The driven gear of a slow welding turntable.

- Datum: its axis, and the lower face of its seat.
- It is pressed on an insulating bush, 46.08 mm outside and 10 mm long, against a 50 mm flange at the datum.
- A key 4 mm wide stands 1.5 mm out of the bush.
- The pinion has 25 teeth, module 1, 20 degrees. Its axis is 70 mm away, and its teeth reach from 1 mm below the datum to 9 mm above it.
- Posts stand round the wheel; nothing may reach beyond a radius of 61 mm.
- 12 rpm, both ways; 6 N m running, 12 N m held at rest.
- Greased, under a cover.
- 3,000 a year.

Centre distance and pinion fix the teeth: 2 x 70 - 25 = 115, which makes a wheel of 117 mm outside, 2.5 mm inside the limit.

It is 10 mm wide, as long as its seat, and meshes over 9 mm. At 12 N m the tooth force is 12 / 0.0575 = 209 N. With a form factor of 0.44 the root sees 209 / (9 x 1 x 0.44) = 53 MPa. C45 needs no hardening for that, and at 12 rpm wear is slow.

The blank is turned from bar, the bore and the face that meets the flange in one chucking, so the teeth run true. The bore is 46 mm, an interference of 0.08 mm on the bush, with a chamfer to start the press. A broached keyway 1.8 mm deep clears the key's top by 0.3 mm, so the key drives on its sides and doesn't burst the bush. Hobbing follows. The web stays solid.

The part in CadQuery (millimetres):

```python
"""Wheel."""

import math
import cadquery as cq


def polar(r, angle):
    return r * math.cos(math.radians(angle)), r * math.sin(math.radians(angle))


MODULE = 1
WHEEL_Z = 115
BACKLASH = 0.05
WHEEL_W, WHEEL_BORE = 10, 46
BUSH_KEY = (4, 8, 2.5, 1.8)


def half_section(*outline):
    """The half section of a turned piece, from (diameter, height) corners."""
    return cq.Workplane("XZ").polyline([(d / 2, z) for d, z in outline]).close()


def spur_outline(teeth):
    """Involute teeth of 20 degrees, one of them on +x."""
    pitch_r = MODULE * teeth / 2
    base_r, tip_r, root_r = pitch_r * math.cos(math.radians(20)), pitch_r + MODULE, pitch_r - 1.25 * MODULE
    roll = lambda r: math.tan(a := math.acos(min(base_r / r, 1))) - a
    half = lambda r: math.degrees((math.pi * MODULE / 2 - BACKLASH) / 2 / pitch_r + roll(pitch_r) - roll(r))
    foot_r, step = max(base_r, pitch_r - MODULE), 360 / teeth
    root_half = half(foot_r) + math.degrees(0.2 * MODULE / root_r)
    outline = cq.Workplane("XY").moveTo(*polar(root_r, -root_half))
    for mid in (k * step for k in range(teeth)):
        outline = (
            outline.lineTo(*polar(foot_r, mid - half(foot_r)))
            .threePointArc(polar(pitch_r, mid - half(pitch_r)), polar(tip_r, mid - half(tip_r)))
            .lineTo(*polar(tip_r, mid + half(tip_r)))
            .threePointArc(polar(pitch_r, mid + half(pitch_r)), polar(foot_r, mid + half(foot_r)))
            .lineTo(*polar(root_r, mid + root_half))
            .lineTo(*polar(root_r, mid + step - root_half))
        )
    return outline.close()


def keyway(key, d, length):
    """The groove for a key, on +x of a bore of that diameter."""
    w, _, _, deep = key
    return cq.Workplane("XY").box(d / 2 + deep, w, length, centered=(False, True, False))


WHEEL_INSIDE = [(WHEEL_BORE + 1, 0), (WHEEL_BORE, 0.5), (WHEEL_BORE, WHEEL_W)]

wheel = (
    spur_outline(WHEEL_Z)
    .extrude(WHEEL_W)
    .cut(half_section((0, 0), *WHEEL_INSIDE, (0, WHEEL_W)).revolve(360, (0, 0, 0), (0, 1, 0)))
    .cut(keyway(BUSH_KEY, WHEEL_BORE, WHEEL_W))
)

result = wheel
```
